The user dims a lamp with a small control hanging in its cable, and this part is the upper shell. Take the middle of its underside as datum, x along the cable. A 71.5 × 19.6 mm circuit board has its top at z = 4.2 mm. On it lies a rubber keypad, 45.4 × 15 mm, up to z = 9.9 mm, with four 6.5 mm keys at x = −24, −13, −2 and 9 mm that stand up to 13 mm. A 3.5 mm lead leaves at each end at z = 6 mm and may be pulled with 30 N, which must not reach the solder. A lid, 86.5 × 20.5 mm, enters from below. It has ribs at x = ±37 mm that support the leads up to z = 4.7 mm, and barbs 6 mm wide on both long sides at x = −32, 0 and 32 mm, between z = 1.2 and 2.6 mm. It is handled daily indoors; 200,000 a year.

A hand-held shell with snaps is a natural ABS moulding. It measures 90 × 24 × 11.5 mm with a 1.6 mm wall, and the top edge is rounded for the hand.

The keys pass through 7.1 mm holes, 0.3 mm clear all round. The case's top traps the keypad. Four short ribs come down to 0.2 mm above the board's long edges and keep it from lifting.

At x = ±37 mm a 1 mm rib comes down to z = 7.3 mm. With the lid's rib below, it leaves 2.6 mm for a 3.5 mm lead, so the sheath is pinched by 0.9 mm before the cores begin. How much pull that takes depends on the sheath's hardness, and the 30 N has to be tried.

Notches in the end walls are open downward, so soldered leads can be laid in. Six windows, 6.4 mm wide and 1.6 mm high, catch the barbs; they go right through the wall, where slides can form them.

CAD program (CadQuery, mm):

```python
"""Control case."""

import math

import cadquery as cq

DRAFT = 1
PLAY = 0.2  # a side, between mouldings
CABLE_D = 3.5
CASE_L, CASE_W, CASE_H, CASE_R, CASE_WALL = 90, 24, 11.5, 7, 1.6
LEAD_Z, GRIP_X, GRIP_GAP = 6, 37, 2.6
PCB_L = 71.5
PCB_T = 1.2
PCB_Z = 3
KEY_X = [-24 + 11 * k for k in range(4)]
KEY_D = 6.5
SNAP_X = (-32, 0, 32)
SNAP_W = 6
SNAP_Z = 1.2
SNAP_H = 1.4
PCB_TOP = PCB_Z + PCB_T


def case_outline(inset):
    return (
        cq.Sketch()
        .rect(CASE_L - 2 * inset, CASE_W - 2 * inset)
        .vertices()
        .fillet(CASE_R - inset)
    )


def case_form(inset):
    return (
        cq.Workplane("XY")
        .placeSketch(case_outline(inset))
        .extrude(CASE_H - inset, taper=DRAFT)
        .faces(">Z")
        .edges()
        .fillet(CASE_WALL + 0.6 - inset)
    )


def rib(x, y, length, width, start):
    """A rib of length by width at z = start that widens up to z = CASE_H."""
    height = CASE_H - start
    spread = 2 * height * math.tan(math.radians(DRAFT))
    return (
        cq.Workplane("XY")
        .rect(length + spread, width + spread)
        .extrude(height, taper=DRAFT)
        .rotate((0, 0, 0), (1, 0, 0), 180)
        .translate((x, y, CASE_H))
    )


def snap_windows():
    return (
        cq.Workplane("XY", origin=(0, 0, SNAP_Z))
        .pushPoints([(x, 0) for x in SNAP_X])
        .rect(SNAP_W + 2 * PLAY, 2 * CASE_W)
        .extrude(SNAP_H + PLAY)
    )


hollow = case_form(CASE_WALL)
for x in (-GRIP_X, GRIP_X):  # ribs that pinch the leads
    hollow = hollow.cut(rib(x, 0, 1, CASE_W, LEAD_Z + GRIP_GAP / 2))
for x in (-PCB_L / 4, PCB_L / 4):
    for y in (CASE_WALL - CASE_W / 2, CASE_W / 2 - CASE_WALL):
        hollow = hollow.cut(rib(x, y, 1, 4.5, PCB_TOP + PLAY))  # ribs over the board's edges

keys = (
    cq.Workplane("XY")
    .pushPoints([(x, 0) for x in KEY_X])
    .circle(KEY_D / 2 + 0.3)
    .extrude(2 * CASE_H)
)
notch = (
    cq.Workplane("YZ", origin=(GRIP_X + 2, 0, 0))
    .moveTo(CABLE_D / 2, LEAD_Z)
    .lineTo(CABLE_D / 2 + PLAY, 0)
    .lineTo(-CABLE_D / 2 - PLAY, 0)
    .lineTo(-CABLE_D / 2, LEAD_Z)
    .threePointArc((0, LEAD_Z + CABLE_D / 2), (CABLE_D / 2, LEAD_Z))
    .close()
    .extrude(CASE_L / 2)
)
case = (
    case_form(0)
    .cut(hollow)
    .cut(keys)
    .cut(notch)
    .cut(notch.mirror("YZ"))
    .cut(snap_windows())
)

result = case
```
